Job: carry and drive one wheel of an eight-wheeled amphibious carrier. 800 a year.

Datum: the inner bearing's inboard face, outward positive.
- Inner bearing: 30 mm bore, 0 to 25 mm.
- Two splined pieces, involute module 1 with 37 teeth and 20 degrees pressure angle, from 33 to 113 mm.
- Outer bearing: 40 mm bore, 193 to 216 mm, corner radius 1.1 mm.
- Seal lips on 50 mm, from 227 to 237 mm, in silty water.
- Wheel hub: welded on, 44 mm bore, from 329 to 351 mm. Wheel's middle plane: 356 mm.
- Spacers fill the gaps. One M12 bolt at the inner end clamps the whole stack outward.
- It slides in from outside, through bearings and splined pieces already fitted.

Loads: 5.6 kN at the wheel's middle; or 2.8 kN there with 1.5 kN sideways at the ground, 310 mm below. Torque up to 1,080 Nm, from a 17.8 kN chain pull at 93 mm.

Because it enters from outside, the axle gets thinner inward: 50 mm under the seal, 40 at the outer bearing, 39 over the spline, 30 at the inner bearing. The step beside the 40 mm seat is what the M12 bolt clamps the stack against.

That step is the first critical section. The sideways case bends it with 2.8 x 140 + 1.5 x 310 = 857 Nm, or 136 MPa. An R1 fillet eases it and still clears the bearing's corner. The second is the spline's 34.5 mm root: the chain bends it with 832 Nm, and wheel load and torque bring it to about 325 MPa. Quenched and tempered 42CrMo4, at about 650 MPa yield, leaves room for shocks and fatigue.

The bar is turned and the spline hobbed. Bearing seat, fillet and seal land are hardened as one zone and ground, since silt wears a soft land. A 50 mm collar and 43.9 mm stub locate the hub. 42CrMo4 cracks beside a cold weld, so this end is preheated to about 250 °C before the hub is welded on, and cools slowly afterwards.

The part in build123d (millimetres):

```python
"""Axle. z runs outward from its inner end, 1 mm outboard of the inner bearing's inboard face.

The X and PLANE figures count from the vehicle's middle, where that face lies at 219.
"""

import math
from build123d import *

def sin(a):
    return math.sin(math.radians(a))


def cos(a):
    return math.cos(math.radians(a))


def tan(a):
    return math.tan(math.radians(a))


INNER_BEARING_X, OUTER_BEARING_X, HUB_X = 219, 412, 560
INNER_BEARING = (30, 62, 25)
OUTER_BEARING = (40, 80, 23)
SEAL_D, SEAL_W, SEAL_X = 50, 10, 446
PLANE_B, SPROCKET_W = 272, 40
PLANE_A = PLANE_B + SPROCKET_W
SPLINE_M, SPLINE_TEETH, SPLINE_PLAY, HOB_RUN_OUT = 1, 37, 0.08, 14
HUB_T = 10
HUB_BORE = 44
HUB_BOSS_L = 12
HIGH = (Align.CENTER, Align.CENTER, Align.MAX)


def outline(points, grow=0, plane=Plane.XY):
    with BuildSketch(plane) as sketch:
        Polygon(*points, align=None)
        if grow:
            offset(amount=grow, kind=Kind.INTERSECTION)
    return sketch.sketch


def section(*points):
    """Half section (radius, z) of a round piece."""
    return outline(points, plane=Plane.XZ)


def bore(d, depth, *places):
    """Holes from each place along its -z."""
    with Locations(*places):
        Cylinder(d / 2, depth, align=HIGH, mode=Mode.SUBTRACT)


AXLE_END_X = INNER_BEARING_X + 1
SPLINE_D = SPLINE_M * (SPLINE_TEETH + 2)
SPLINE_ZS = (PLANE_B - SPROCKET_W / 2 + 1 - AXLE_END_X, PLANE_A + SPROCKET_W / 2 + 3 - AXLE_END_X)
SEAT_ZS = (OUTER_BEARING_X - 2 - AXLE_END_X, OUTER_BEARING_X + OUTER_BEARING[2] - AXLE_END_X)
LAND_ZS = (SEAL_X - 5 - AXLE_END_X, SEAL_X + SEAL_W + 6 - AXLE_END_X)
STUB_Z, AXLE_L = HUB_X - HUB_BOSS_L - AXLE_END_X, HUB_X + HUB_T - 1 - AXLE_END_X
RELIEF_D, SHANK_D, SHOULDER_D, WAIST_D, STUB_D = SPLINE_D - 4.6 * SPLINE_M, 36, SEAL_D - 3.5, 42, HUB_BORE - 0.1  # the seal's lead-in is that of ISO 6194
BOLT_DEPTH, CENTRE_D, SEAT_FILLET, STUB_FILLET, TAPER_L, COLLAR_L = 32, 6, 1, 0.5, 14, 8
SHANK = [  # (diameter, z) from the inner end
    (SPLINE_D, SPLINE_ZS[1]), (RELIEF_D, SPLINE_ZS[1] + 5), (RELIEF_D, SPLINE_ZS[1] + HOB_RUN_OUT), (SHANK_D, SPLINE_ZS[1] + HOB_RUN_OUT + 6),
    (SHANK_D, SEAT_ZS[0] - TAPER_L), (SPLINE_D, SEAT_ZS[0] - 3),
]
WAIST = [(SEAL_D, LAND_ZS[1]), (WAIST_D, LAND_ZS[1] + TAPER_L), (WAIST_D, STUB_Z - COLLAR_L - TAPER_L), (SEAL_D, STUB_Z - COLLAR_L)]
AXLE_PROFILE = [
    (INNER_BEARING[0] - 1.4, 0), (INNER_BEARING[0], 0.7), (INNER_BEARING[0], SPLINE_ZS[0]), (SPLINE_D, SPLINE_ZS[0] + 4.5), *SHANK,
    (OUTER_BEARING[0], SEAT_ZS[0]), (OUTER_BEARING[0], SEAT_ZS[1]), (SHOULDER_D, SEAT_ZS[1]), (SEAL_D, LAND_ZS[0]), *WAIST,
    (SEAL_D, STUB_Z), (STUB_D, STUB_Z), (STUB_D, AXLE_L - 1), (STUB_D - 2, AXLE_L),
]


def spline_points(radii, thicker):
    """Outline of the involute spline through those radii, its teeth that much thicker than half a pitch."""
    pitch = SPLINE_M * SPLINE_TEETH / 2
    involute = lambda r: math.tan(a := math.acos(min(pitch * cos(20) / r, 1))) - a
    half = [math.degrees((math.pi * SPLINE_M / 2 + thicker) / (2 * pitch) + involute(pitch) - involute(r)) for r in radii]
    flank = [(r, -a) for r, a in zip(radii, half)] + [(r, a) for r, a in zip(radii, half)][::-1]
    return [(r * cos(k * 360 / SPLINE_TEETH + a), r * sin(k * 360 / SPLINE_TEETH + a)) for k in range(SPLINE_TEETH) for r, a in flank]


def spline_gaps(z):
    """What the hob takes off a shaft."""
    tip = SPLINE_D / 2
    with BuildSketch(Plane.XY.offset(z)) as gaps:
        Circle(tip + 2)
        Polygon(*spline_points((tip - 2.25 * SPLINE_M, tip - 1.7 * SPLINE_M, tip - SPLINE_M, tip + 0.1), -SPLINE_PLAY), align=None, mode=Mode.SUBTRACT)
    return gaps.sketch


with BuildPart() as axle:
    revolve(section((0, 0), *[(d / 2, z) for d, z in AXLE_PROFILE], (0, AXLE_L)), Axis.Z)
    for z, radius in ((SEAT_ZS[1], SEAT_FILLET), (STUB_Z, STUB_FILLET)):
        fillet(axle.edges().filter_by(GeomType.CIRCLE).filter_by_position(Axis.Z, z, z).sort_by(SortBy.RADIUS)[0], radius)
    extrude(spline_gaps(SPLINE_ZS[0]), SPLINE_ZS[1] - SPLINE_ZS[0] + 5, mode=Mode.SUBTRACT)
    bore(12, BOLT_DEPTH, Rot(180, 0, 0))
    bore(10.2, BOLT_DEPTH + 7, Rot(180, 0, 0))
    revolve(section((0, AXLE_L), (CENTRE_D / 2, AXLE_L), (0, AXLE_L - CENTRE_D / 2 / tan(30))), Axis.Z, mode=Mode.SUBTRACT)

result = axle.part
```
